Customers bolt their tools to this piece, the last link of a robot arm. Its front must follow ISO 9409-1-40-4-M6: four M6 on a 40 circle, a 6 H7 dowel hole on the same circle, a 25 H8 recess and a 50 h8 rim.

Measure backward from that front face. A spindle of 16 mm diameter ends at 19 mm. It has a 5 mm key and an M6 thread in its end. Seen from the front, the key stands 9° anticlockwise from the dowel hole, which is half a tooth of the spindle's 20-tooth gear. Its bearings' inner rings end at 41 mm and must be clamped by your part. In front of them, from 39 to 41 mm, lies a circlip with an opening of about 32 mm. A lip seal, 30 x 42 x 7, sits between 16 and 23 mm. The hand's nose ends at 15 mm. It has a small drilled mark on its side, and your rim needs one too, opposite the dowel hole, to show the axis's zero.

The spindle turns the tool with up to 12 N m. A 5 kg tool has its centre 123 mm in front. Tools are changed often, in dusty air. 1,000 a year.

Frequent tool changes wear threads and faces, so the flange is 42CrMo4 instead of aluminium, with nickel plating against rust. It is round throughout and is turned from 52 mm bar, then drilled and broached.

The front disc is 14 mm thick, so the M6 threads run through its full depth. It ends 1 mm in front of the hand's nose, which doesn't turn with it. A tool screw that reaches in more than 15 mm would strike the nose and jam the axis, so the manual must limit the reach to 14 mm. Behind the disc, a 30 mm neck is the seal's track. The last 6 mm is reduced to 26 mm, which passes through the circlip and presses on the bearing's inner ring. The step up to 30 mm is a taper that starts at 27.5 mm and is 3 mm long, so it stands at 23° to the axis, within the 15 to 30° that suit a lip seal. A chamfer of only 0.5 mm would start at 29 mm, 1.5 mm too wide, and could cut the seal's lip as the neck is pushed through. The taper ends 32 mm behind the face, 9 mm short of the seal, which runs on the full 30 mm.

One M6 screw in the spindle clamps everything. Its washer bears on the floor of the 25 mm recess, 18 mm behind the face. The spindle ends 1 mm short of that floor, so the screw's force goes through the flange into the bearings and not into the spindle's end.

The key takes 12 / 0.008 = 1.5 kN. Its slot leaves 2.4 mm of wall at its corners in the thin end of the neck.

The model, in build123d:

```python
"""Tool flange. Its front face is at z = 85, and +z points to the tool."""

import math
from typing import NamedTuple
from build123d import *

X = Vector(1, 0, 0)
Z = Vector(0, 0, 1)


class Gear(NamedTuple):
    module: float
    teeth: int
    shift: float = 0
    backlash: float = 0.01  # off each finished tooth; a mesh has that of both its gears

    @property
    def radius(self):
        return self.module * self.teeth / 2

    @property
    def tip(self):
        return round(self.module * (self.teeth + 2 + 2 * self.shift), 2)


class Turned(NamedTuple):
    """A round piece along z. Rows are (diameter, z where it ends, note); two diameters make a cone. Notes: ground, teeth, groove, relief, plain (as drilled or drawn), or a thread's pitch."""

    start: float
    outside: list
    inside: list = []


class Holes(NamedTuple):
    """Like holes that open toward way. Steps are (kind, diameter, depth from the mouth); kinds: flat, fit (finely bored), groove, ring (an O-ring's groove in the face), sink, drill, ream, tap."""

    way: Vector
    spots: list
    steps: list
    through: bool = False
    above: float = 0  # metal that the first step clears above the mouth


def circle_of(count, diameter, start=0, centre=(0, 0)):
    return [polar(diameter / 2, start + 360 * k / count, centre) for k in range(count)]


def polar(radius, angle, centre=(0, 0)):
    return centre[0] + radius * math.cos(math.radians(angle)), centre[1] + radius * math.sin(math.radians(angle))


def on(plane, height, spots):
    return [plane.from_local_coords((x, y, height)) for x, y in spots]


def zero_mark(way, spot):
    """It lines up with the mark on the hand's nose at the axis's zero, where the turn counter is set"""
    return Holes(way, [spot], [("drill", 2.5, 0.8)], False, 0.5)


TOP = Plane.XY
FLANGE_REACH = 85
LEAD_IN = 0.5
DRILL_POINT = 140
PITCH = {3: 0.5, 4: 0.7, 5: 0.8, 6: 1, 8: 1.25, 10: 1.5, 12: 1.5, 16: 1.5}  # M12 and M16 are fine threads
RING_GROOVE = 2.5
KEY_DEPTHS = {3: (1.8, 1.4), 4: (2.5, 1.8), 5: (3, 2.3), 6: (3.5, 2.8)}  # DIN 6885: in the shaft, in the hub
MITRE_GEAR = Gear(1.5, 20)
SPINDLE_KEY = (5, 16, 16, 55)
FLANGE_SCREWS, FLANGE_DOWEL, FLANGE_WASHER_Z = circle_of(4, 40, 45), (20, 0), 67  # ISO 9409-1-40-4-M6
TOOL_FLANGE = Turned(44, [(26, 50), ((27.5, 30), 53), (30, 71), (50, FLANGE_REACH)], [(16, FLANGE_WASHER_Z), (25, FLANGE_REACH)])  # the cone leads the neck through the seal's lip
TOOL_FLANGE_HOLES = {
    "screws": Holes(Z, on(TOP, FLANGE_REACH, FLANGE_SCREWS), [("tap", 6, 14)], True),
    "zero 6": zero_mark(-X, (-25, 0, 75)),
    "dowel": Holes(Z, on(TOP, FLANGE_REACH, [FLANGE_DOWEL]), [("ream", 6, 7)]),
}


def contour(start, rows):
    """(radius, z, note) at both ends of each row."""
    points = []
    for diameter, end, *note in rows:
        first, last = diameter if isinstance(diameter, tuple) else (diameter, diameter)
        points += [(first / 2, start, *(note or [""])), (last / 2, end, *(note or [""]))]
        start = end
    return points


def half_section(piece):
    """The outer and inner contour as (radius, z) with z rising. Each square outer corner has a lead-in, but for teeth and grooves."""
    outer = contour(piece.start, piece.outside)
    inner = contour(piece.start, piece.inside or [(0, outer[-1][1])])
    sides = []
    for points, other, way in ((outer, inner, 1), (inner, outer, -1)):
        ring, side = [other[0], *points, other[-1]], []
        for k, (r, z, note) in enumerate(points, 1):
            face, run = (ring[k - 1], ring[k + 1]) if k % 2 else (ring[k + 1], ring[k - 1])
            thread = not isinstance(note, str)
            size = round(min(0.7 * note if thread else LEAD_IN, (0.9 if thread else 0.4) * way * (r - face[0]), 0.4 * abs(run[1] - z)), 1)
            if r and size >= 0.2 and run[0] == r and note not in ("teeth", "plain") and (thread or face[2] != "groove"):
                side += [(r - way * size, z), (r, z + size)] if k % 2 else [(r, z - size), (r - way * size, z)]
            elif not side or side[-1] != (r, z):
                side.append((r, z))
        sides.append(side)
    return sides


def spun(points):
    return Solid.revolve(Face(Wire.make_polygon([(r, 0, z) for r, z in points])), 360, Axis.Z)


def turn(piece):
    outer, inner = half_section(piece)
    revolve(Face(Wire.make_polygon([(r, 0, z) for r, z in outer + inner[::-1]])), Axis.Z)


def pilot_hole(kind, diameter, depth):
    """Diameter and depth of the drill that goes before a blind tap or reamer."""
    return {"tap": (diameter - PITCH.get(diameter, 0), depth + 3 * PITCH.get(diameter, 0)), "ream": (diameter - 0.2, depth + 1)}.get(kind, (diameter, depth))


def hole_tool(holes):
    """The room that one hole takes, with its mouth at the origin."""
    kind, diameter, depth = holes.steps[0]
    if kind == "ring":
        return spun([(diameter / 2 + r, z) for r, z in ((0, 1), (RING_GROOVE, 1), (RING_GROOVE, -depth), (0, -depth))])
    points, top, before = [(0, holes.above + 0.01)], holes.above + 0.01, ""
    for (kind, diameter, depth), following in zip(holes.steps, [*holes.steps[1:], None]):
        r = diameter / 2
        if kind == "sink":
            depth = r - following[1] / 2
            points += [(r + top, top), (r - depth, -depth)]
        elif kind in ("fit", "ream") and before != "groove":
            points += [(r + LEAD_IN, top), (r, top - LEAD_IN), (r, -depth)]
        else:
            points += [(r, top), (r, -depth)]
        top, before = -depth, kind
    if holes.through:
        points[-1:] = [(r, top - 0.01), (0, top - 0.01)]
    elif kind in ("drill", "ream", "tap"):
        size, reach = pilot_hole(kind, diameter, depth)
        points += [(size / 2, top), (size / 2, -reach), (0, -reach - size / 2 / math.tan(math.radians(DRILL_POINT / 2)))]
    else:
        points.append((0, top))
    return spun(dict.fromkeys(points))


def machine(table):
    for holes in table.values():
        tool = hole_tool(holes)
        with Locations(*[Plane(spot, z_dir=holes.way) for spot in holes.spots]):
            add(tool, mode=Mode.SUBTRACT)


def cut_keyway(key):
    width, _, shaft, _ = key
    Box(shaft / 2 + KEY_DEPTHS[width][1], width, 400, align=(Align.MIN, Align.CENTER, Align.CENTER), mode=Mode.SUBTRACT)


with BuildPart() as flange:
    turn(TOOL_FLANGE)
    with Locations(Rot(0, 0, 180 / MITRE_GEAR.teeth)):
        cut_keyway(SPINDLE_KEY)
    machine(TOOL_FLANGE_HOLES)

result = flange.part
```
